- Top half of a six-rotor drone's frame; 60 a year. Millimetres from the centre, x across, y aft.
- Below it: six arm sockets, 40 x 40, at (±94, 0) and (±77.1, ±139.1), lying along arms at 0 and 61 degrees to x. Each has four M3 bolts, ±14 along and ±15.8 across, and an M4 bolt in its middle.
- At full thrust each socket pushes inward in the plate's plane with 970 N.
- Above it: a gas cylinder's cradle, with M3 screws coming down at (±22, ±103) and M4 posts at (±81.5, ±103), each pulling up 100 N.
- A circuit board, 104 x 84, centred at (0, -10), must lift out upward.
- Drivers must reach M3 screws beneath at (±28.5, -119) and (±43.5, 115).
- Antenna leads pass at (±72, 80) in grommets for 10 mm holes.
- The hull rises round it through an opening 232 wide, or 219 between two lugs at y 22 to 32; its front edge lies at y -194.

The plate has to join six sockets and still let a board out through its middle, so it becomes a flat frame. I cut it by laser from 3 mm 6061-T6; only the holes for four pressed M3 nuts are reamed.

The window is 112 x 180 mm, 4 mm wider than the board on each side. That leaves side rails about 33 mm wide. A side arm's 970 N bends its rail over the window's length: 970 x 180 / 8 = 22 N m. With the 10 mm grommet hole taken out, that is about 42 MPa, far below the yield of some 275 MPa. The hole lies in the middle of the rail, where bending stress is lowest.

Ears reach out to x = 115 over the side sockets and pass the hull's opening with 1 mm a side. Four 7 mm holes let a driver and the M3 screw heads through. The window's corners have a 6 mm radius.

The part in FreeCAD (millimetres):

```python
"""Upper plate."""

import FreeCAD as App
import Part
from FreeCAD import Vector

SIDE_REACH, CORNER_REACH, CORNER_ANGLE = 625, 690, 61
ROTORS = [
    (-CORNER_ANGLE, CORNER_REACH, -1, 26),
    (0, SIDE_REACH, 1, 88),
    (CORNER_ANGLE, CORNER_REACH, -1, -31),
    (180 - CORNER_ANGLE, CORNER_REACH, 1, 27),
    (180, SIDE_REACH, -1, 88),
    (180 + CORNER_ANGLE, CORNER_REACH, 1, -33),
]
ARM_Z = 422
ARM_SPAN = 549  # inner end to rotor axis
ARM_BOLT_AT = 18
TANK_D = 137
BAND_Y = 103
BAND_T = 1.2
BAND_LOOP_R = 1.3
BAND_PIN_X = TANK_D / 2 + BAND_T + BAND_LOOP_R
ANCHOR_PIN_X = 3.5
ANCHOR_SCREW_X = 14
ANCHOR_X = BAND_PIN_X - ANCHOR_PIN_X
SADDLE_SCREW_X = 22
GNSS_Y = 80
PLATE_T = 3
SOCKET_BOLT = (14, 15.8)
UPPER_OUTLINE = [(115, 21.5), (100, 21.5), (90, 34), (88, 108), (106, 148), (69, 168.5), (42, 128)]
POWER_BOARD_Y = -10
POWER_BOARD_SCREWS = (95, 75)
AUTOPILOT_Y = -103
AUTOPILOT_SCREWS = (57, 32)
CELL_CONTROLLER_Y = 93
CELL_CONTROLLER_SCREWS = (87, 44)
RADIO_Y = -160
RADIO_SCREWS = (49, 14)
UPPER_WINDOWS = [(0, 0, 112, 180)]  # the boards lift out through it
PLATE_GROMMET, PLATE_GROMMET_X = (7, 10, 13), 72
M4_CLEAR = 4.5
CLINCH_HOLE = {3: 4.2, 4: 5.4}
SIDES = (-1, 1)


def four(x, y):
    return [(i * x, j * y) for i in SIDES for j in SIDES]


def whole(quarter):
    """An outline that is symmetric about both axes, from its first quarter."""
    half = [*quarter, *[(-x, y) for x, y in reversed(quarter)]]
    return [*half, *[(-x, -y) for x, y in half]]


def rounded(points, radius):
    corners = [Vector(x, y, 0) for x, y in points]
    outline = Part.makePolygon([*corners, corners[0]])
    solid = Part.Face(outline).extrude(Vector(0, 0, PLATE_T))
    upright = [e for e in solid.Edges if e.BoundBox.ZLength > PLATE_T / 2]
    return solid.makeFillet(radius, upright)


def shift(x, y, z):
    return App.Placement(Vector(x, y, z), App.Rotation())


def turn(angle):
    return App.Placement(Vector(0, 0, 0), App.Rotation(Vector(0, 0, 1), angle))


STATIONS = [turn(angle) * shift(reach, 0, 0) for angle, reach, _, _ in ROTORS]
SOCKETS = [station * shift(ARM_BOLT_AT - ARM_SPAN, 0, ARM_Z) for station in STATIONS]
ANCHOR_POSTS = four(ANCHOR_X + ANCHOR_SCREW_X, BAND_Y)
SOCKET_BOLTS = [socket * shift(x, y, 0) for socket in SOCKETS for x, y in four(*SOCKET_BOLT)]
SHELVES = [(POWER_BOARD_Y, POWER_BOARD_SCREWS), (AUTOPILOT_Y, AUTOPILOT_SCREWS), (CELL_CONTROLLER_Y, CELL_CONTROLLER_SCREWS), (RADIO_Y, RADIO_SCREWS)]
STANDOFFS = [(x, at + y) for at, (across, along) in SHELVES for x, y in four(across / 2, along / 2)]
SCREW_WAYS = [(x, y) for x, y in STANDOFFS if UPPER_WINDOWS[0][3] / 2 < abs(y) < UPPER_OUTLINE[-1][1]]  # board screws that lie under the upper plate


def seen_from_above(places):
    return [(place.Base.x, place.Base.y) for place in places]


UPPER_REAMED = [(CLINCH_HOLE[3], four(SADDLE_SCREW_X, BAND_Y))]
quarter = UPPER_OUTLINE
windows = UPPER_WINDOWS
holes = [*UPPER_REAMED, (3.6, seen_from_above(SOCKET_BOLTS)), (M4_CLEAR, seen_from_above(SOCKETS) + ANCHOR_POSTS), (PLATE_GROMMET[1], four(PLATE_GROMMET_X, GNSS_Y)), (7, SCREW_WAYS)]

plate = rounded(whole(quarter), 4)
for x, y, width, length in windows:
    window = rounded(whole([(width / 2, length / 2)]), 6)
    plate = plate.cut(window.translated(Vector(x, y, 0)))
for d, points in holes:
    plate = plate.cut([Part.makeCylinder(d / 2, PLATE_T + 2, Vector(x, y, -1)) for x, y in points])

result = plate
Part.show(result)
```
